If a robot's control fails, a block under the turning turret must strike a lever on the fixed base and stop the arm. Design that block. Heights are measured down from the underside of the turret's skirt; radii from the swivel axis.

- Skirt: 16 mm thick, radius 238. It has a radial slot 36 wide and 3 deep, open outward from radius 179, with 8.5 mm inner corners, and two M12 threads through it at radii 194 and 218.
- Lever: a rounded end that touches the block's side about 20 mm down, between radii 180.5 and 220.5, from either direction.
- Force: about 52 kN sideways at full speed; rare.
- The base's connector box passes underneath, 45 mm down.
- Dust and drips; 1,200 a year.

A sideways blow of 52 kN should not reach the screws as shear, so the top of the block is a key that fills the skirt's slot with 0.08 mm of play. Its straight flank is 34 mm long and 3 mm high. If it took everything, the pressure would be 52,000 / 102 = 510 MPa. Friction under the screws takes a share, but the slot's edge may still bruise, so it must be inspected after a full-speed stop.

The block reaches 38 mm down. That puts the lever's contact near mid-height and leaves 7 mm over the connector box. It is 52 mm long radially, and its corner radius of 9 mm clears the slot's 8.5 mm corners.

C45 bar is strong enough and mills easily; blackening suffices indoors. The two M12 heads sit in 20 mm counterbores, 19 mm deep, so nothing stands out below.

The model, in OpenSCAD:

```openscad
// Stop dog. Z runs up the swivel axis from the underside of the base, so the skirt's underside is at 195; the block lies toward -Y.

$fn = 96;

CLEAR_12 = 13.5;  // clearance hole for M12
PLAY = 0.04;  // comes off each flank of the block
SKIRT_UNDER = 195;
DOG_HALF = 18;
DOG_HIGH = 38;
DOG_GRIP = 19;
DOG_SCREWS = [[0, -194], [0, -218]];  // square to the arm, opposite the lever
DOG_KEY = 3;  // a slot in the skirt takes the blow off the screws
HEAD_D = 20;
eps = 0.01;

module oblong(u0, u1, v0, v1, r) {
    translate([u0 + r, v0 + r])
        offset(r = r)
            square([u1 - u0 - 2 * r, v1 - v0 - 2 * r]);
}

module dog() {
    bottom = SKIRT_UNDER - DOG_HIGH;
    difference() {
        translate([0, 0, bottom])
            linear_extrude(height = DOG_HIGH + DOG_KEY)
                oblong(PLAY - DOG_HALF, DOG_HALF - PLAY, -232, -180, 9);

        for (at = DOG_SCREWS)
            translate([at[0], at[1], bottom - eps]) {
                // screws
                cylinder(d = CLEAR_12, h = DOG_HIGH + DOG_KEY + 2 * eps);
                // screw heads
                cylinder(d = HEAD_D, h = DOG_HIGH - DOG_GRIP + eps);
            }
    }
}

dog();
```
